All the thrust of an electric cylinder, 7,800 N either way, goes from the screw's bearings into this block and on to the rear housing. Datum is its front joint face; mm, positive to the rear.

- Motor housing in front, rear housing from 56 on: both 110.5 square, R3, with 101 bores 7.5 deep. Both joints must keep water out.
- Bearing pair: outside 62, from 23 to 55, clamped from the front by a ring M70 x 1.5, 8 long.
- Spinning washer: 55 across, from 55 to 62.
- Glued tube: outside 74, ending at 13.
- Bolts on a 90 square: four M6 entering 17 from the front, four M8 entering 15.5 from the rear.
- Brake: 88 across, flange at 63, three M4 screws on a 78 circle, 14 N m.
- One twisted pair of leads passes through at radius 44; an M4 earth screw goes in the front. Both housings are earthed through their joints with this block.

Yearly need: 600.

I turn the block from sawn 6061 bar, since every seat that matters is round and concentric. The bearing bore and front spigot are cut in one chucking, which keeps the screw in line with the motor. Spigots of 100.9 x 7 at both ends carry 2 mm O-rings.

From the front the bores step down: 74.4 for the tube, M70 for the clamping ring, 62 for the bearings, then 56. The last step leaves a shoulder 3 high and 8 thick. Pushing 7,800 N puts about 19 MPa on it, allowing for the bearing's chamfer. The washer turns in the 56 bore with 0.5 to spare.

The M6 and M8 holes share the same four axes. They are 23 and 21 deep, so 12 mm stays solid between them. A 6.6 hole takes the leads from end to end. The brake's flange covers its inner half and leaves 3.3 open, enough for two 1.3 leads twisted together. The outside is powder coated. The fits, both joint faces and both spigots' ends are masked: bare metal at the joints and under the earth screw, on the front spigot's end, earths the housings, and the brake's flange needs a hard, flat seat on the rear one.

CAD program (build123d, mm):

```python
"""Bearing block."""

import math
from build123d import *

FRAME, CORNER_R, SEAM = 110.5, 3, 0.4
HEAD_L = 39.5
MOTOR_L = 210.5
BLOCK_L = 56
MOTOR_X = HEAD_L
BLOCK_X = MOTOR_X + MOTOR_L
BOLT_SQUARE = 90
TIE_D = 6
REAR_SCREW_D = 8
TIE_TAP, REAR_TAP = 20, 18  # depths of thread in the block
SPIGOT_D = 101
SPIGOT_L = 7
GROOVE_W = 2.65
GROOVE_DEEP = 1.55
GROOVE_LAND = 2.3
SPIGOT_PLAY = 0.1
RELIEF = 3
MAIN = MAIN_BORE, MAIN_D, MAIN_W, *_ = 30, 62, 16, 9.92, 12  # 7206
RETAINER_THREAD = 70
ABUTMENT_D = 56
MAIN_X = 273
CLAMP_X = MAIN_X + 2 * MAIN_W
CORE_L = 120
CORE_X = 75
END_TURN_L = 11
REAR_COVER = 8
COILS_END = CORE_X + CORE_L + END_TURN_L
SHIELD_SEAT = 74.4
SHIELD_L = 48
SHIELD_X = COILS_END + REAR_COVER + 1
DUCT_R, DUCT_D, DUCT_ANGLE = 44, 6.6, 345
EARTH_R = 43
EARTH_ANGLE = 115
M4 = 4
M4_TAP = 11.5
BRAKE_CIRCLE = 78
LOW = (Align.CENTER, Align.CENTER, Align.MIN)
CUT = Mode.SUBTRACT
CORNERS = [(x * BOLT_SQUARE / 2, y * BOLT_SQUARE / 2) for x, y in ((1, 1), (-1, 1), (-1, -1), (1, -1))]


def polar(radius, angle):
    return radius * math.cos(math.radians(angle)), radius * math.sin(math.radians(angle))


DUCT = polar(DUCT_R, DUCT_ANGLE)
EARTH = polar(EARTH_R, EARTH_ANGLE)
BRAKE_HOLES = [polar(BRAKE_CIRCLE / 2, a) for a in (90, 210, 330)]


def rounds(z, *steps, mode=Mode.ADD):
    """Cylinders on the z axis, one after the other from z; each step is (diameter, z of its end)."""
    for d, end in steps:
        with Locations((0, 0, min(z, end))):
            Cylinder(d / 2, abs(end - z), align=LOW, mode=mode)
        z = end


def bevel(size, *rims):
    """Chamfers the round edges (diameter, z) on the z axis."""
    circles = edges().filter_by(GeomType.CIRCLE)
    chamfer([e for e in circles for d, z in rims if abs(2 * e.radius - d) + (e.arc_center - Vector(0, 0, z)).length < 0.2], size)


def groove(d, z, deep=GROOVE_DEEP, wide=GROOVE_W):
    """Cuts a groove, from z on, round a diameter d."""
    with Locations((0, 0, z)):
        add(ring(d + 1, d - 2 * deep, wide), mode=CUT)


def holes(places, z, d, deep):
    """Holes along the axis from the face at z; a negative depth goes toward the front."""
    with Locations(*[(x, y, z + deep / 2) for x, y in places]):
        Cylinder(d / 2, abs(deep), mode=CUT)


def ring(outer, inner, length):
    with BuildPart() as part:
        rounds(0, (outer, length))
        rounds(0, (inner, length), mode=CUT)
    return part.part


def square_bar(length, *broken):
    """A length of the body's section, with the edges broken at the given ends."""
    with BuildPart() as bar:
        with BuildSketch():
            RectangleRounded(FRAME, FRAME, CORNER_R)
        extrude(amount=length)
        for z in broken:
            chamfer(bar.edges().filter_by_position(Axis.Z, z - 0.1, z + 0.1), SEAM)
    return bar.part


def spigot(z, end):
    """A spigot from the face at z, with its O-ring groove near the end."""
    rounds(z, (SPIGOT_D - SPIGOT_PLAY, end))
    bevel(0.5, (SPIGOT_D, end))
    groove(SPIGOT_D - SPIGOT_PLAY, groove_middle(z, end) - GROOVE_W / 2)


def groove_middle(z, end):
    return end - math.copysign(GROOVE_LAND + GROOVE_W / 2, end - z)


front, rear = -SPIGOT_L, BLOCK_L + SPIGOT_L
seat, main = SHIELD_X + SHIELD_L + 0.5 - BLOCK_X, MAIN_X - BLOCK_X
with BuildPart() as block:
    add(square_bar(BLOCK_L, 0, BLOCK_L))
    spigot(0, front)
    spigot(BLOCK_L, rear)
    rounds(front, (SHIELD_SEAT, seat), (RETAINER_THREAD, main), (RETAINER_THREAD + 0.5, main + RELIEF),
           (MAIN_D, CLAMP_X - BLOCK_X), (ABUTMENT_D, rear), mode=CUT)
    bevel(0.5, (SHIELD_SEAT, front), (MAIN_D, main + RELIEF), (ABUTMENT_D, rear))
    holes(CORNERS, 0, TIE_D, TIE_TAP + 3)
    holes(CORNERS, BLOCK_L, REAR_SCREW_D, -REAR_TAP - 3)
    holes([DUCT], front, DUCT_D, rear - front)
    holes([EARTH], front, M4, M4_TAP + 2)
    holes(BRAKE_HOLES, rear, M4, -M4_TAP - 2)

result = block.part
```
